The wrist of a robot swings on a shaft that is fixed in the tip of the forearm. Positions run from the middle of the shaft to both sides.

- Forearm: 40.04 mm bore, from the middle to 68 mm. An M10 set screw from above, at the middle, keeps the shaft from turning and sliding.
- Seal sleeves: 40.05 mm bore, 68 to 84 mm.
- Taper roller bearings: 40 mm bore, 84 to 103 mm, with their inner rings pressed on.
- The shaft goes in from one side, before sleeves and bearings.
- It must not stand out beyond the bearings.
- Load at one bearing: 6 kN standing; allow 12 kN in motion.
- Production: 300 a year.

One diameter can serve the whole length. At 40.02 mm the shaft slides into the forearm with 0.02 mm of play, passes the sleeves, and grips the bearing rings by 0.02 mm. A plain cylinder like this can be ground centreless in one pass after turning.

The shaft is 204 mm long and ends 1 mm inside each bearing's outer face. Chamfers of 1 mm lead the rings on.

Between forearm and bearing centre the lever is 25.5 mm. With 12 kN that is 306 N m, or 49 MPa in a 40 mm shaft, which 42CrMo4 carries easily.

A flat, 16 mm long and 18 mm from the axis, is milled at the middle. The set screw bears on it, and any burr it raises stays below the ground surface, so the shaft can be drawn out again.

CAD program (build123d, mm):

```python
"""Wrist shaft."""

import math
from collections import namedtuple
from build123d import *

K6 = 0.02
Reducer = namedtuple("Reducer", "size od spigot carrier width case flange bore case_bolts carrier_bolts ring planets ratio kg")
REDUCERS = {
    "Turret": Reducer("RV-320C hollow", 440, 386, 340, 125, (12, 111), (40, 85), 110, (414, 16, 12), (270, 12, 16), 180, (110, 46), 35.61, 79.5),
    "Shoulder": Reducer("RV-500N", 325, 280, 250, 137, (12, 112), (48, 92), 64, (303, 16, 12), (200, 12, 16), 160, (68, 53), 191.75, 57.2),  # its input gear, 29 across, passes the bore
    "Elbow": Reducer("RV-380N", 295, 250, 218, 131, (12, 108), (44, 86), 64, (273, 16, 10), (160, 18, 12), 100, (69, 32), 139, 44),
    "Flange": Reducer("RV-42N", 159, 133, 118, 66, (6, 54), (20, 42), 40, (146, 16, 6), (98, 12, 8), 76, (39, 14), 57, 6.3)}  # its carrier's screws hold 2100 N m by friction
Motor = namedtuple("Motor", "rating frame flange length cap spigot spigot_h circle bolt shaft shaft_l tap key sockets kg")
MAIN_MOTOR = Motor("5.5 kW 400 V 17 A 35 N m, 3000 rpm, brake 24 V 72 N m", 180, 20, 295, 45, 114.3, 3.2, 200, 12, 35, 79, 10, (10, 8, 40), (235, 317), 30)
MOTOR_GLAND = (2.2, 1.2)  # wide, deep: for a 1.5 O-ring round each motor's spigot
MODULE = 2.5
PINION_TEETH = 26
WHEEL_TEETH = 96
WHEEL_W = 25
WHEEL_WEB = 15
WHEEL_BORE = 110
PINION_TOP, PINION_BOTTOM, PINION_W, PINION_HUB, PINION_SHOULDER = 461, 320, 29, 49.8, (56, 33)
PINION_BEARING, CIRCLIP = (50, 80, 16), (47, 2.15)  # a 6010 right above the teeth takes their force; the groove of its DIN 471 ring
QUILL, QUILL_ENDS, QUILL_SEAT, QUILL_GRIP = 96, (351, 486), 32, 0.08  # holds that bearing, and is pressed into the bore that centres the motor
Pivot = namedtuple("Pivot", "name number bearing seal nut washer tabs mouth cap circle screws grams")
LINK_PIVOT = Pivot("Link", "32006", (30, 55, 17, 13), (38, 52, 7), (1.5, 45, 7), 1.25, (49, 5, 27.5), 60, 92, 74, 4, 170)
ELBOW_PIVOT = Pivot("Elbow", "32014", (70, 110, 25, 19), (80, 105, 10), (2, 92, 12), 1.5, (98, 8, 66.5), 110, 146, 128, 6, 840)
WRIST_PIVOT = Pivot("Wrist", "32008", (40, 68, 19, 14.5), (50, 65, 8), None, 0, None, 68, 104, 86, 4, 270)
PIVOT_GAP = 4
SEAL_LIP = 2
CUP_SPACER = 6
CAP_SPIGOT = 12
LUG = 70
BOLT_HEAD, BOLT_PILOT, BOLT_THREAD = (54, 8), (24, 8), (16, 1.5, 21)  # across and long; the thread: size, pitch, depth in the pin
FORK_OUT = 112
TIP_HALF = 68
CONE_BACK = 84
WRIST_SHIM = (60, 67.8, 1)  # peeled to set the wrist bearings' preload
DECK = (150, 191)
SLEEVE, SLEEVE_FLANGE, SLEEVE_PILOT, SLEEVE_TOP = (80, 70), (136, 10), 96, 396
LINER_BORE, LINER_COLLAR, BOOT_GROOVE = 60, (76, 20), (2, 5, 9)  # the collar passes the seal clear, ahead of the sleeve's lead-in; its groove: deep, from, to
BOOT_WALL, BOOT_NECK = 2.5, (65, 85)  # the boot's neck, from and to; its bead turns, greased, in the liner's groove as the cables twist
FLANGE_SUMP = (64, 13)
STOP_PIN = (50, 126)
CRUSH_TUBE = (45, 3.5, 52, 15)
CRUSH_L = sum(CRUSH_TUBE[2:])
BLOCK_TOP = 490
ADAPTER = (290, 20, 150, 262)
ELBOW_POCKET = (190, -152)
ELBOW_FLANGE = (250, 20, 222)
TOOL_FLANGE = (160, 22)
TOOL_PILOT = 80
TOOL_ADAPTER = (330, 15)
RING_PROUD = 5
SWING_D = 25
SWING_HUB = (76, 44, 40, 60)
TRUNK = 37


def levels(p):
    """Heights along a pivot, from the face that its pin stands on."""
    seal = PIVOT_GAP + SEAL_LIP
    back = seal + p.seal[2] + 1
    spacer = back + p.bearing[2]
    cups = (spacer - p.bearing[3], spacer + CUP_SPACER + p.bearing[3])
    top = spacer + CUP_SPACER + p.bearing[2]
    end = math.ceil(top + p.washer + p.nut[2] + 1)
    return namedtuple("Levels", "seal back spacer cups top end face")(seal, back, spacer, cups, top, end, cups[1] + CAP_SPIGOT)


R1, R2, R3, R4 = REDUCERS.values()


def spin(profile, at=Plane.XY, mode=Mode.ADD):
    """Revolves (radius, height[, corner radius]) points about the plane's normal."""
    revolve(at * (Plane.XZ * outline(profile)), Axis(at.origin, at.z_dir), mode=mode)


def outline(points):
    """A polygon of (x, y[, corner radius]) points."""
    turn = sum(a[0] * b[1] - a[1] * b[0] for a, b in zip(points, [*points[1:], points[0]]))
    with BuildSketch() as sketch:
        Polygon(*[p[:2] for p in points][::1 if turn > 0 else -1], align=None)
        for p in points:
            if len(p) > 2:
                fillet(sketch.vertices().sort_by_distance((p[0], p[1], 0))[0], p[2])
    return sketch.sketch.face()


def sleeve(inside, outside, z0, z1, c=0.5):
    a, b = inside / 2, outside / 2
    return [(a + c, z0), (b - c, z0), (b, z0 + c), (b, z1 - c), (b - c, z1), (a + c, z1), (a, z1 - c), (a, z0 + c)]


def journal(p):
    """A pin from its seal track to its end: bearing seats, relief, and the thread of the slotted nut."""
    at, r, track, pitch = levels(p), p.bearing[0] / 2, p.seal[0] / 2, p.nut[0]
    return [(track, at.back - 1.5), (track - 0.5, at.back), (r + K6 / 2, at.back), (r + K6 / 2, at.top - 2), (r - pitch * 0.8, at.top - 2), (r - pitch * 0.8, at.top + 2), (r, at.top + 2),
            (r, at.end - 1.2), (r - 1.2, at.end), (0, at.end)]


def cap_profile(p):
    """From the eye's face: the spigot bears on the cup and carries an O-ring."""
    spigot, high = (CAP_SPIGOT, levels(p).end - levels(p).face + 2) if p.nut else (FORK_OUT - CONE_BACK - p.bearing[2] - WRIST_SHIM[2], 3)
    r, out = p.mouth / 2 - 0.05, p.cap / 2
    land, room = p.bearing[1] / 2 - (p.bearing[1] - p.bearing[0]) * 0.08, p.tabs[0] / 2 + 1 if p.nut else r - 5
    return [(0, high), (room, high), (room, 5 - spigot), (land, 4 - spigot), (land, -spigot), (r - 0.5, -spigot), (r, 1 - spigot), (r, -3.5), (r - 1.2, -3.5), (r - 1.2, -1.5), (r, -1.5), (r, 0),
            (out, 0), (out, high + 3), (out - 2, high + 5), (0, high + 5)]


ADAPTER_ROOM = 134  # the shoulder's vent opens into it
LINER_L, CIRCLIP_Z = SLEEVE_TOP - DECK[0] + SLEEVE_FLANGE[1] + 2, PINION_SHOULDER[1] + PINION_BEARING[2]


def collar_groove(foot, play=0):
    """The liner's collar from this height to past its groove; with play, the boot's bead in it."""
    r, (deep, low, high) = LINER_COLLAR[0] / 2, BOOT_GROOVE
    return [(r, foot), (r, low + play), (r - deep, low + play), (r - deep, high - play), (r, high - play)]


BOOT_INSIDE = [*collar_groove(1, 0.3), (LINER_COLLAR[0] / 2, LINER_COLLAR[1] + 2), *[(TRUNK / 2, z) for z in BOOT_NECK]]
BOOT_OUTSIDE = [(r + BOOT_WALL, z) for r, z in (BOOT_INSIDE[0], *BOOT_INSIDE[-3:])]
PROFILES = {
    "cable_boot": [*BOOT_OUTSIDE, *BOOT_INSIDE[::-1]],
    "link_pin": [(0, BOLT_PILOT[1]), *[(BOLT_PILOT[0] / 2 + r, z) for r, z in ((0.01, BOLT_PILOT[1]), (0.01, 1), (1, 0))], (21, 0), (21.5, 0.5), (21.5, 3), (LINK_PIVOT.seal[0] / 2, 3), *journal(LINK_PIVOT)],
    "link_bolt": [(0, -LUG - BOLT_HEAD[1]), *[(BOLT_HEAD[0] / 2 - r, -LUG - z) for r, z in ((2, BOLT_HEAD[1]), (0, BOLT_HEAD[1] - 2), (0, 0))], (14.99, -LUG), (14.99, -2), (14, -1),
                  *[(BOLT_PILOT[0] / 2 - r, z) for r, z in ((0.02, -1), (0.02, BOLT_PILOT[1] - 2), (1, BOLT_PILOT[1] - 1))],
                  *[(BOLT_THREAD[0] / 2 - r, BOLT_PILOT[1] + z) for r, z in ((1.15, -1), (1.15, 3), (0, 3), (0, BOLT_THREAD[2] - 1.2), (1.2, BOLT_THREAD[2]))], (0, BOLT_PILOT[1] + BOLT_THREAD[2])],
    "elbow_shaft": [(0, -14), (80, -14), (86, -26), (ELBOW_POCKET[0] / 2 + 1, -26), (ELBOW_POCKET[0] / 2 + 1.95, -25), (ELBOW_POCKET[0] / 2 + 1.95, -ELBOW_FLANGE[1]), (ELBOW_FLANGE[0] / 2, -ELBOW_FLANGE[1]),
                    (ELBOW_FLANGE[0] / 2, -2), (ELBOW_FLANGE[0] / 2 - 2, 0), (42, 0), (40, 2), *journal(ELBOW_PIVOT)],
    "wrist_shaft": [(0, -102), (19, -102), (20 + K6 / 2, -101), (20 + K6 / 2, 101), (19, 102), (0, 102)],
    "seal_sleeve": sleeve(40.05, WRIST_PIVOT.seal[0], 0, CONE_BACK - TIP_HALF, 1),
    "link_spacer": sleeve(46, 54.9, 0, CUP_SPACER), "elbow_spacer": sleeve(96, 109.9, 0, CUP_SPACER),
    "link_cap": cap_profile(LINK_PIVOT), "elbow_cap": cap_profile(ELBOW_PIVOT), "wrist_cap": cap_profile(WRIST_PIVOT),
    "crush_tube": [(0, CRUSH_TUBE[2]), *[(CRUSH_TUBE[0] / 2 - r, z) for r, z in (CRUSH_TUBE[1:3], (CRUSH_TUBE[1], 0.5), (CRUSH_TUBE[1] - 0.5, 0), (0.5, 0), (0, 0.5), (0, CRUSH_L - 2), (2, CRUSH_L))], (0, CRUSH_L)],

    "cable_sleeve": [(SLEEVE[1] / 2 + 5, -SLEEVE_FLANGE[1]), (SLEEVE_FLANGE[0] / 2, -SLEEVE_FLANGE[1]), (SLEEVE_FLANGE[0] / 2, 0), (SLEEVE_PILOT / 2 - 0.03, 0), (SLEEVE_PILOT / 2 - 0.03, 10), (45.6, 10), (45.6, 14),
                     (SLEEVE_PILOT / 2 - 0.03, 14), (SLEEVE_PILOT / 2 - 0.03, 22), (SLEEVE[0] / 2, 30), (SLEEVE[0] / 2, SLEEVE_TOP - DECK[0] - 4), (SLEEVE[0] / 2 - 1.5, SLEEVE_TOP - DECK[0]),
                     (SLEEVE[1] / 2 + 2, SLEEVE_TOP - DECK[0]), (SLEEVE[1] / 2, SLEEVE_TOP - DECK[0] - 4), (SLEEVE[1] / 2, 5 - SLEEVE_FLANGE[1])],
    "motor_adapter": [(ADAPTER_ROOM / 2, -10), (ADAPTER[2] / 2 - 0.6, -10), (ADAPTER[2] / 2 - 0.05, -9), (ADAPTER[2] / 2 - 0.05, -7), (72.6, -7), (72.6, -3), (ADAPTER[2] / 2 - 0.05, -3),
                      (ADAPTER[2] / 2 - 0.05, 0), (ADAPTER[0] / 2, 0), (ADAPTER[0] / 2, ADAPTER[1] - 3), (ADAPTER[0] / 2 - 3, ADAPTER[1]),
                      *[(MAIN_MOTOR.spigot / 2 + r, ADAPTER[1] - z) for r, z in ((MOTOR_GLAND[0], 0), MOTOR_GLAND, (0.3, MOTOR_GLAND[1]), (0.01, MOTOR_GLAND[1] + 0.3), (0.01, 4.5))], (ADAPTER_ROOM / 2, ADAPTER[1] - 4.5)],
    "tool_flange": [(0, 6), (TOOL_PILOT / 2, 6), (TOOL_PILOT / 2, 0.5), (TOOL_PILOT / 2 + 0.5, 0), (TOOL_FLANGE[0] / 2 - 1, 0), (TOOL_FLANGE[0] / 2, 1), (TOOL_FLANGE[0] / 2, TOOL_FLANGE[1]),
                    (65, TOOL_FLANGE[1]), (65, TOOL_FLANGE[1] + 4), (R4.carrier / 2 + 0.5, TOOL_FLANGE[1] + 4), (R4.carrier / 2 + 0.01, TOOL_FLANGE[1] + 3.5), (R4.carrier / 2 + 0.01, TOOL_FLANGE[1]),
                    (FLANGE_SUMP[0] / 2, TOOL_FLANGE[1]), (FLANGE_SUMP[0] / 2, TOOL_FLANGE[1] - FLANGE_SUMP[1]), (0, TOOL_FLANGE[1] - FLANGE_SUMP[1])],
    "centring_ring": sleeve(66, TOOL_PILOT - 0.03, -TOOL_ADAPTER[1] - RING_PROUD, RING_PROUD, 1),
    "stop_pin": [(0, 0), (STOP_PIN[0] / 2 - 1, 0), (STOP_PIN[0] / 2 + 0.03, 2), (STOP_PIN[0] / 2 + 0.03, STOP_PIN[1] - 2), (STOP_PIN[0] / 2 - 2, STOP_PIN[1]), (0, STOP_PIN[1])],
    "sleeve_liner": [(LINER_BORE / 2 + 3, -LINER_L), (SLEEVE[1] / 2 - 0.5, -LINER_L), (SLEEVE[1] / 2 + 0.04, 2 - LINER_L), (SLEEVE[1] / 2 + 0.04, 0), *collar_groove(0),
                     (LINER_COLLAR[0] / 2, LINER_COLLAR[1] - 6), (LINER_COLLAR[0] / 2 - 2.2, LINER_COLLAR[1]),
                     *[(LINER_BORE / 2 + r, LINER_COLLAR[1] - z) for r, z in ((4, 0), (1.5, 2), (0, 8))], (LINER_BORE / 2, 10 - LINER_L), (LINER_BORE / 2 + 1, 3 - LINER_L)],
    "pinion_quill": [(PINION_BEARING[1] / 2 + 0.5, QUILL_ENDS[0]), (QUILL / 2, QUILL_ENDS[0]), (QUILL / 2, BLOCK_TOP - QUILL_SEAT), (MAIN_MOTOR.spigot / 2 - 0.5, BLOCK_TOP - QUILL_SEAT),
                     ((MAIN_MOTOR.spigot + QUILL_GRIP) / 2, BLOCK_TOP - QUILL_SEAT + 2), ((MAIN_MOTOR.spigot + QUILL_GRIP) / 2, QUILL_ENDS[1]), (PINION_BEARING[1] / 2 + 1, QUILL_ENDS[1]),
                     *[(PINION_BEARING[1] / 2 + r, QUILL_ENDS[0] + z) for r, z in ((1, 56), (0.01, 52), (0.01, 0.5))]],
    "spur_wheel": [*sleeve(WHEEL_BORE + 0.02, MODULE * (WHEEL_TEETH + 2), 0, WHEEL_W)[:5], (77, WHEEL_W), (76, WHEEL_WEB), (WHEEL_BORE / 2 + 0.01, WHEEL_WEB), (WHEEL_BORE / 2 + 0.01, 0.5)],
    "pinion": [(9, 0), (MODULE * (PINION_TEETH + 2) / 2, 0), (MODULE * (PINION_TEETH + 2) / 2, PINION_W), (PINION_SHOULDER[0] / 2, PINION_W), (PINION_SHOULDER[0] / 2, PINION_SHOULDER[1]),
               ((PINION_BEARING[0] + K6) / 2, PINION_SHOULDER[1]), ((PINION_BEARING[0] + K6) / 2, CIRCLIP_Z), (CIRCLIP[0] / 2, CIRCLIP_Z), (CIRCLIP[0] / 2, CIRCLIP_Z + CIRCLIP[1]),
               (PINION_HUB / 2, CIRCLIP_Z + CIRCLIP[1]), (PINION_HUB / 2, PINION_TOP - PINION_BOTTOM - 1), (PINION_HUB / 2 - 1, PINION_TOP - PINION_BOTTOM),
               (18.5, PINION_TOP - PINION_BOTTOM), (17.51, PINION_TOP - PINION_BOTTOM - 1), (17.51, BLOCK_TOP - MAIN_MOTOR.shaft_l - PINION_BOTTOM), (5.5, BLOCK_TOP - MAIN_MOTOR.shaft_l - PINION_BOTTOM), (5.5, 41), (9, 41)],
    "swing_hub": [(SWING_D / 2 + 0.5, 0), (16, 0), (16, 3), (SWING_HUB[1] / 2, 3), (SWING_HUB[1] / 2, 33), (SWING_HUB[0] / 2, 33), (SWING_HUB[0] / 2, 45), (SWING_HUB[2] / 2 - 0.2, 45),
                  (SWING_HUB[2] / 2 - 0.2, 58), (SWING_HUB[2] / 2 - 1.2, 59), (SWING_D / 2 + 0.5, 59), (SWING_D / 2 + 0.015, 58.5), (SWING_D / 2 + 0.015, 0.5)]}
SHAFT_FLAT = (18, 16)  # from the axis, long: the set screw bears on it

with BuildPart() as shaft:
    spin(PROFILES["wrist_shaft"])
    with Locations((0, SHAFT_FLAT[0], 0)):
        Box(40, 10, SHAFT_FLAT[1], align=(Align.CENTER, Align.MIN, Align.CENTER), mode=Mode.SUBTRACT)

result = shaft.part
```
